A corrugated conduit carries cables over a robot's elbow. Each of its ends needs an anchorage on a hollow steel arm.

- The arm's wall has a 56 mm hole. Four M5 threads lie round it: 36 mm to one side and 76 to the other, each 24 either side of the middle line.
- The conduit fitting has an M40 × 1.5 thread 12 mm long, a 48 mm hexagon above and a locknut below, 8 thick and 53 across its corners.
- The conduit tugs and bends as the elbow swings ±135°.
- Cables are drawn in first, so the anchorage must come off with the fitting on it.
- 120 a year, two per robot.

The fitting's thread is 12 mm long and its nut takes 8, so at most 4 mm is left for the plate. I use 3 mm S235. It is laser-cut flat and painted.

The fitting sits in a 40.5 mm hole. Its locknut hangs in the arm's 56 mm opening with more than 1 mm to spare, so plate, fitting and nut lift off together.

The screw pattern decides the outline. With 9 mm from each hole's middle to the edges the plate becomes 130 × 66 mm, with the conduit off its middle. The holes are 5.5 mm. The nearest screw heads stay about 11 mm clear of the fitting's hexagon, which is enough for their key. A spanner's jaws are wider than that, and the locknut can't be held once it hangs in the arm's opening, so fitting and nut are tightened before the plate is screwed on.

CAD program (FreeCAD, mm):

```python
"""Conduit plate."""

import FreeCAD as App
import Part
from FreeCAD import Vector

CLEAR = {3: 3.4, 4: 4.5, 5: 5.5, 6: 6.6, 8: 9, 10: 11, 12: 13.5, 16: 17.5}
CONDUIT_THREAD = 40
CONDUIT_PLATE_L, CONDUIT_PLATE_W, CONDUIT_PLATE_T, CONDUIT_PLATE_BACK = 130, 66, 3, 20
CONDUIT_SCREWS = [(x - CONDUIT_PLATE_BACK, y) for x in (-56, 56) for y in (-24, 24)]


def holes(shape, diameter, points, face, depth):
    """Holes into a face: a height."""
    tools = [Part.makeCylinder(diameter / 2, depth, Vector(x, y, face - depth)) for x, y in points]
    return shape.cut(tools)


plate = Part.makeBox(
    CONDUIT_PLATE_L,
    CONDUIT_PLATE_W,
    CONDUIT_PLATE_T,
    Vector(-CONDUIT_PLATE_BACK - CONDUIT_PLATE_L / 2, -CONDUIT_PLATE_W / 2, 0),
)
corners = [e for e in plate.Edges if e.BoundBox.ZLength > CONDUIT_PLATE_T / 2]
plate = plate.makeFillet(5, corners)
plate = holes(plate, CONDUIT_THREAD + 0.5, [(0, 0)], CONDUIT_PLATE_T, CONDUIT_PLATE_T)
plate = holes(plate, CLEAR[5], CONDUIT_SCREWS, CONDUIT_PLATE_T, CONDUIT_PLATE_T)

result = plate
Part.show(result)
```
